Near both ends of a 20 t rail cart, 1,200 of these stiffeners a year hold up the deck plate between cross members, across a clear gap of 442 mm. Taking the deck's underside and the first member's web as datum, that member is a channel whose top flange reaches up to 90 mm into the gap and is up to 14 mm thick; the far side is a flat plate or web, and the shallowest channel has its lower flange from 170 to 180 mm down. A bearer under the load can put 20 kN on one stiffener, half as much again in a proof test, and in half of the places a 60.3 mm cable pipe crosses at 164 mm from the datum, 78 mm down.

One outline should fit every place, so I size it for the tightest. A depth of 160 mm stays 10 mm above the shallow channel's lower flange. The top corner is cut away by 95 x 25 mm, which clears the largest flange by 5 mm in length and 11 mm in height. The cut's inner corner has a 10 mm radius, to ease the stress there.

I take 20 mm S235 plate, cut by laser, with its edges left for fillet welds. The pipe's hole is 61 mm and lies almost at mid-depth, where bending stress is least. It leaves 47 mm above and 51 mm below. With 20 kN at mid-span the moment is 20 x 0.442 / 4 = 2.2 kN m; the holed section has about 81 cm3, so 27 MPa, and 41 in the proof test.

Half of the pieces don't need the hole. I cut it in all of them, so that they can't be mixed up.

The part in OpenSCAD (millimetres):

```openscad
// End rib.

$fn = 96;

eps = 0.1;

DECK_T = 12;
DECK_L = 4000;
DECK_LIP = 10;  // the deck stands proud of end plates and skirts
DECK_HEIGHT = 560;  // above the rail
TREAD_D = 350;
FLANGE_D = 390;
AXLE_Z = FLANGE_D / 2;
RAIL_Z = AXLE_Z - TREAD_D / 2;
DECK_Z = RAIL_Z + DECK_HEIGHT;
UNDER = DECK_Z - DECK_T;
END_T = 12;
END_Y = DECK_L / 2 - DECK_LIP - END_T;  // inner face
RIB_T = 20;
// hot-rolled channels, with flanges as thick as the web
DEEP_FLANGE = 104;
DEEP_WALL = 14;
SHALLOW_WALL = 10;
BATTERY_BEAM_Y = 290;  // backs of the channels
BEAM_PITCH = 390;
DEEP_YS = [for (k = [0:2]) BATTERY_BEAM_Y + k * BEAM_PITCH];
END_RIB_L = (END_Y - DEEP_YS[2] - DEEP_WALL - SHALLOW_WALL) / 2;
SHALLOW_Y = DEEP_YS[2] + DEEP_WALL + END_RIB_L;
END_RIB_H = 160;
PIPE_HOLE = 61;
STATION_Y = 1700;  // the corner stops
CROSSING_Z = 490;  // the pipes that link them
COPE_R = 10;

// Coped at x = 0 for a channel's top flange.
module rib_outline(length, height) {
    cope_l = DEEP_FLANGE - DEEP_WALL + 5;
    cope_h = DEEP_WALL + 11;
    offset(r = -COPE_R) offset(delta = COPE_R)
        polygon([
            [0, -height], [length, -height], [length, 0],
            [cope_l, 0], [cope_l, -cope_h], [0, -cope_h]
        ]);
}

difference() {
    linear_extrude(RIB_T) rib_outline(END_RIB_L, END_RIB_H);
    translate([STATION_Y - SHALLOW_Y - SHALLOW_WALL, CROSSING_Z - UNDER, -eps])
        cylinder(d = PIPE_HOLE, h = RIB_T + 2 * eps);
}
```
